- One of two upright plates that cross at right angles on their vertical centre lines. With four level triangles at mid-height they form a buoy's radar reflector.
- Needed: a peak echo of at least 2 m² at 32 mm wavelength, from corners that are square and flat.
- Both plates should be one part.
- A 20 mm square post stands in the lower part of one corner, touching both plates. It has two M6 threads, 60 and 110 mm below the reflector's centre and 11 mm to one side of the centre line.
- Wind load on the whole reflector: 70 N.
- Salt air, high on a tower, so weight counts.
- 120 a year.

The echo sets the size. A triangular corner with edges a returns 4πa⁴ / 3λ². The plate is a square stood on its point, with its tips 163.5 mm from the centre once they are blunted by 5 mm chamfers. That gives 2.9 m².

A slot 2.2 mm wide runs from the centre to one tip. A second plate, turned over, slides into it, so one laser-cut blank makes both and they centre each other; the level triangles then set the right angle. Both have the two 6.6 mm bolt holes; only one plate uses them.

Aluminium 5052 reflects well, welds at the crossing and stands sea air bare. At 2 mm it is light. The 70 N of wind acts 60 mm above the upper bolt. The bolts hold the plate only along the 20 mm post, and that strip, net of its hole, would yield on its own: 4,200 / (13.4 × 2² / 6) = 470 MPa, against about 190. So the crossing plate must carry the bending, edge on, where it sees under 1 MPa. It is welded to this one down past both bolts, but not in the post's corner, where a bead would hold the post off. The upper bolt then pulls with 70 × 110 / 50 = 154 N, 10 mm from the crossing plate. Spread over some 30 mm of plate, that is 1,540 / (30 × 2² / 6) = 77 MPa, under the 90 MPa or so at which annealed 5052 yields beside a weld.

CAD program (CadQuery, mm):

```python
"""Reflector plate, drawn flat with the reflector's centre at the origin; y is up on the plate that is bolted. REFLECTOR_Z and the bolts' heights are heights on the buoy."""

import cadquery as cq

POST = 20  # solid bar
REFLECTOR_Z = 2940
REFLECTOR_R = 167
REFLECTOR_T = 2
REFLECTOR_BOLT_ZS = (2830, 2880)
FIT = 0.2  # play of spigots and slots that are welded
CLEAR = {3: 3.4, 4: 4.5, 5: 5.5, 6: 6.6, 8: 9, 10: 11, 12: 13.5, 16: 17.5}

REFLECTOR_OFFSET = (POST + REFLECTOR_T) / 2


def make_reflector_plate():
    slot = cq.Workplane("XY").box(REFLECTOR_T + FIT, REFLECTOR_R, REFLECTOR_T, centered=(True, False, False))
    return (
        cq.Workplane("XY")
        .polygon(4, 2 * REFLECTOR_R)
        .extrude(REFLECTOR_T)
        .edges("|Z")
        .chamfer(5)
        .cut(slot)
        .faces(">Z")
        .workplane(origin=(0, 0, 0))
        .pushPoints([(REFLECTOR_OFFSET, z - REFLECTOR_Z) for z in REFLECTOR_BOLT_ZS])
        .hole(CLEAR[6])
    )


result = make_reflector_plate()
```
